A levelling rod's eye, 25 mm wide, swings on a 15 mm steel pin in the middle of a 46 mm fork and must stay centred there without binding. The eye has a 20.97 mm bore, in which a sealed needle bearing leaves 2.5 mm free at each side; measured from the eye's middle plane, the rails of an arm pass at 16 to 22 mm and come within 9.5 mm of the pin's axis in a crash. Side forces are small, the joint gets no grease after assembly, and one piece is needed at each side of four eyes, 800 a year.

This is a light rubbing part that runs dry on metal, so it is acetal. At 800 a year it is turned from bar; a mould would take long to repay itself.

The fork leaves 10.5 mm a side. The spacer stands 10.3 mm out of the eye, so the rod has 0.2 mm of play a side and cannot bind between the fork's cheeks.

A spigot 2 mm long and 21.05 mm across is pressed into the eye's bore and stays 0.5 mm off the bearing. A flange of 26 mm, 2 mm thick, covers the bore and rests on the eye's face.

Beyond the flange the body is only 18 mm across. Its 9 mm radius lets the arm's rails pass at 9.5 mm, where the flange's 13 mm would be struck. The bore is 15.3 mm, because the press of 0.08 mm closes it at the spigot by about as much, to some 15.22 mm; about 0.2 mm then stays free on the pin's diameter. A bore of 15.1 mm would close to some 15.02 mm, and a turning error of 0.05 mm would then be enough to make it grip the pin.

The part in CadQuery (millimetres):

```python
"""Rod spacer."""

import cadquery as cq

SOFT_PRESS = 0.08
CUP_PRESS = 0.03
SIDE_PLAY = 0.2  # each side of the rod's eye in its fork; the rod's force does not lie that way
ARM_T = 44
ROD_EYE_W = 25
ROD_BEARING = (15, 21, 20)  # HK1520-2RS, in the eye, over the middle of its pin; it bears 14.6 kN, and the drive's peak torque puts up to 12.6 kN in a rod
ROD_SPACER_D, ROD_SPACER_FLANGE, ROD_SPACER_SPIGOT = 18, (26, 2), 2  # one each side fills the fork; slim where the arm's rails pass
FORK_GAP = ARM_T + 2
PIN_PLAY = 0.15  # all round the pin, before the spigot's press closes the bore by about SOFT_PRESS
ROD_SEAT_D = ROD_BEARING[1] - CUP_PRESS
ROD_SPACER_L = (FORK_GAP - ROD_EYE_W) / 2 - SIDE_PLAY


def rod_spacer_profile():
    """z = 0 is the face of the rod's eye, into which its spigot is pressed. It covers the pin and the bearing's seal."""
    spigot, (flange, thick), r = (ROD_SEAT_D + SOFT_PRESS) / 2, ROD_SPACER_FLANGE, ROD_SPACER_D / 2
    bore, low = ROD_BEARING[0] / 2 + PIN_PLAY, -ROD_SPACER_SPIGOT
    return [(bore, low), (spigot - 0.3, low), (spigot, low + 0.3), (spigot, 0), (flange / 2, 0), (flange / 2, thick), (r, thick), (r, ROD_SPACER_L),
            (bore + 0.3, ROD_SPACER_L), (bore, ROD_SPACER_L - 0.3)]


profile = rod_spacer_profile()

result = cq.Workplane("XZ").polyline(profile).close().revolve(360, (0, 0, 0), (0, 1, 0))
```
